- Seals the removable connector plate of a robot's cable housing against dust and short flooding.
- Lies between a flat steel rim and a 2 mm steel plate, both 400 x 199 with 2 mm corners.
- The rim's mouth is 352 x 160 with 4 mm corners.
- Twelve M5 screws pull the plate down. From the middle they lie at x 0, ±94 and ±188 with y ±90, and at x ±188 with y 0.
- The closed gap is 2 mm.
- The thin plate must not bulge between screws that are 94 apart.
- Opened for service every year or two.
- 1,000 a year.

A 2 mm plate with screws 94 mm apart can't press hard, so the seal has to be soft. Closed-cell EPDM foam yields under a light load, and water can't creep through its cells. A solid rubber sheet would lift the plate between the screws.

The sheet is 3 mm thick and closes to 2 mm, a squeeze of one third. That leaves some spring for uneven paint and a slightly bowed plate.

The foam alone can't stop the plate at 2 mm. At about 0.05 MPa its 22,500 mm² push back with 1125 N, or about 94 N a screw, while a tightened M5 screw pulls with over 2000 N. It would crush the foam round the screws and bow the plate between them. So the twelve holes are 9 mm wide, and each takes a steel spacer 9 mm outside, 5.5 mm inside and 2 mm long, on which the plate comes to rest. Twelve spacers go with each gasket, and are pushed into its holes before the plate goes on.

The outline and mouth follow the rim, which gives a band 24 mm wide at the sides and 19.5 mm above and below. The 9 mm holes leave at least 5 mm of foam on either side. A steel-rule die cuts outline, mouth and all twelve holes in one stroke, and the ring needs no joint at its corners.

The part in CadQuery (millimetres):

```python
"""Housing gasket."""

import cadquery as cq


def block(w, h, t, r):
    """An upright block with rounded corners, standing on z = 0."""
    return cq.Workplane("XY").box(w, h, t, centered=(True, True, False)).edges("|Z").fillet(r)


SHEET = 2
BOX_Y = 200
BOX_Z = (6, 201)
GASKET_T = 3
SPACER_D = 9  # a steel spacer round each screw, 2 long, stops the plate at the closed gap
BOX_MOUTH = (352, 160)
BOX_H = BOX_Z[1] - BOX_Z[0] + 2 * SHEET
PLATE_SCREWS = [(94 * i, 90 * j) for i in range(-2, 3) for j in (-1, 0, 1) if j or abs(i) == 2]


def mouth_frame(t):
    return block(2 * BOX_Y, BOX_H, t, 2).cut(block(*BOX_MOUTH, t, 4))


spacer_holes = cq.Workplane("XY").pushPoints(PLATE_SCREWS).circle(SPACER_D / 2).extrude(GASKET_T)
gasket = mouth_frame(GASKET_T).cut(spacer_holes)

result = gasket
```
